- Body of a release coil that knocks a latch free; 1,200 a year.
- Datum: the plunger's axis, upright, and the yoke's top face.
- Inside, from the top: an iron core 32.06 in diameter pressed in 6 deep, a wound spool 31.8 across and 40 long, then an iron plug of 32.06 pressed in 6 deep.
- The spool goes in from below with its two leads attached. They leave away from the mounting plate, 34 below the top.
- Mounting plate: upright, 19 from the plunger's axis, with M5 threads 20.5 to each side of it and 26 below the top.
- A rubber bumper with an M4 x 8 stud stands on the top face, 19 to the right as seen from the plate, and 8.8 from the plate. The latch falls on it.
- The plunger is 16 in diameter; its flux returns through the yoke.

The yoke returns the plunger's flux, so it is iron all round the coil: a block of S235, sawn from 50.8 x 38.1 mm flat bar and faced to 52 mm. Those stock sizes set the axis 19 mm from the plate without milling the sides.

One 32 mm bore runs right through. It takes core, spool and plug in line, and a single cut makes both press seats.

The M5 screws pass through the block beside the bore. There the walls are thin, 1.75 mm to the bore, but about 680 mm2 of iron remain in the section, against the plunger's 201. The flux isn't throttled.

An 8 mm slot in the outer wall is open at the bottom, so the wired spool slides straight in. The top face has an M4 thread, 10 mm deep, for the bumper.

CAD program (CadQuery, mm):

```python
"""Coil yoke."""

import math
import cadquery as cq

PLATE_10 = 9.53
PLATE_16 = 15.88
CLEAR = {4: 4.5, 5: 5.5, 6: 6.6, 8: 9, 10: 11, 12: 13.5, 16: 17.5}  # clearance holes
COARSE = {4: 0.7, 5: 0.8, 6: 1, 8: 1.25, 10: 1.5, 12: 1.75, 16: 2}  # thread pitches
BUMPER_STUD = 8
BOX_D = 80
BOSS_H = 15
CRANK_T = PLATE_16
OUTER = BOX_D / 2 + BOSS_H + 0.5
DRIVE_Y = OUTER + 1.5 * CRANK_T
LATCH_STRIKE = 50
LATCH_REST = 69
LATCH_COLLAR = 4
YOKE_W = 50.8
YOKE_D = 38.1
YOKE_H = 52
YOKE_BORE = 32
YOKE_SCREW_X = 20.5
LEAD_SLOT = 8
MECH_Y = DRIVE_Y + CRANK_T / 2 + OUTER
MECH_REAR = MECH_Y + BOX_D / 2
LATCH_Y = MECH_REAR + LATCH_COLLAR
COIL_Y = MECH_REAR + YOKE_D / 2
BUMPER_AT, BUMPER_THREAD = (LATCH_REST - LATCH_STRIKE, LATCH_Y + PLATE_10 / 2 - COIL_Y), BUMPER_STUD + 2  # on the yoke


def blind(d, length, core, depth):
    """A hole down from z = 0 that is finished over a length, and drilled deeper."""
    return (
        cq.Workplane("XZ")
        .polyline([
            (0, 0), (d / 2, 0), (d / 2, -length), (core / 2, -length), (core / 2, -depth), (0, -depth - core / 2 * math.tan(math.radians(20))),
        ])
        .close()
        .revolve(360, (0, 0, 0), (0, 1, 0))
    )


def tapped(d, length):
    return blind(d, length, round(d - COARSE[d], 1), length + 3 * COARSE[d])


screws = (
    cq.Workplane("XZ")
    .pushPoints([(i * YOKE_SCREW_X, -YOKE_H / 2) for i in (-1, 1)])
    .circle(CLEAR[5] / 2)
    .extrude(YOKE_D, both=True)
)

# the leads slide in with the coil
leads = (
    cq.Workplane("XZ")
    .center(0, -YOKE_H)
    .slot2D(YOKE_H + LEAD_SLOT, LEAD_SLOT, 90)
    .extrude(-YOKE_D)
)

yoke = (
    cq.Workplane("XY")
    .rect(YOKE_W, YOKE_D)
    .extrude(-YOKE_H)
    .faces(">Z")
    .workplane()
    .hole(YOKE_BORE)
    .cut(screws)
    .cut(leads)
    .cut(tapped(4, BUMPER_THREAD).translate((*BUMPER_AT, 0)))
)

result = yoke
```
